- Closes the open front of a small connector box and steadies the end of a cable channel that enters there.
- The box's front face is the datum: 33 mm (x) by 40 mm (y), origin at its centre.
- Four M2.5 × 6 button-head screws enter it at x = ±12.5, y = ±14; their threads are 6 mm deep.
- The channel is a tube, 9.5 by 17.5 mm with 3.2 mm corners, its long side along y. It is centred at x = -10.3, y = 0, and ends 0.3 mm in front of the datum.
- The lid must hold the channel sideways but let it slide lengthwise. Towards the edge x = -16.5 the motor's round housing, 0.5 mm from the channel, already stops it; a plate along that edge stands 1.5 mm clear of it.
- Only the channel's weight and a fitter's hand load it.
- Indoors, oil mist. One per spindle, 400 a year.

A flat plate does this job, so I cut it from sheet by laser, with no tool to pay for. 5052 aluminium is light and takes paint well.

The channel passes close to one edge. A closed hole would leave a strip only 1.3 mm wide beside it, easily bent. I open the hole to that edge instead, as a notch 17.8 mm wide and 11.1 mm deep, with the channel's corner radius at its bottom. It holds the channel in y with 0.15 mm of play on each side.

The sheet is 2.28 mm thick. The channel's end therefore lies 2 mm deep in the notch, enough to steady it, and the 6 mm screws still have 3.7 mm in their threads. The holes are 2.9 mm, so the lid can be shifted a little to suit the channel. The outline matches the box's face, 33 by 40 mm.

The part in CadQuery (millimetres):

```python
"""Box lid."""

import cadquery as cq

CABLE_X = 36  # middle of the cable channel, from the spindle's axis
PAD_X = 27.5
SHEET_T = 2.28
BOX_W, BOX_H = 40, 33
BOX_X = PAD_X + SHEET_T
LID_SCREW_PITCH = (25, 28)
LID_HOLE = 2.9
CHANNEL_H = 9.525
CHANNEL_W = 17.462
CHANNEL_CORNER = 3.2
CHANNEL_PLAY = 0.3
LID_SCREWS = [(a * LID_SCREW_PITCH[0] / 2, b * LID_SCREW_PITCH[1] / 2) for a in (-1, 1) for b in (-1, 1)]
BOX_MID = BOX_X + BOX_H / 2


def channel_seat(height=CHANNEL_H):
    return (
        cq.Workplane("XY")
        .rect(height + CHANNEL_PLAY, CHANNEL_W + CHANNEL_PLAY)
        .extrude(SHEET_T)
        .edges("|Z")
        .fillet(CHANNEL_CORNER + CHANNEL_PLAY / 2)
    )


lid = (
    cq.Workplane("XY")
    .rect(BOX_H, BOX_W)
    .pushPoints(LID_SCREWS)
    .circle(LID_HOLE / 2)
    .extrude(SHEET_T)
    # the notch holds the channel
    .cut(channel_seat(BOX_H).translate((CABLE_X - BOX_MID - (BOX_H - CHANNEL_H) / 2, 0, 0)))
)

result = lid
```
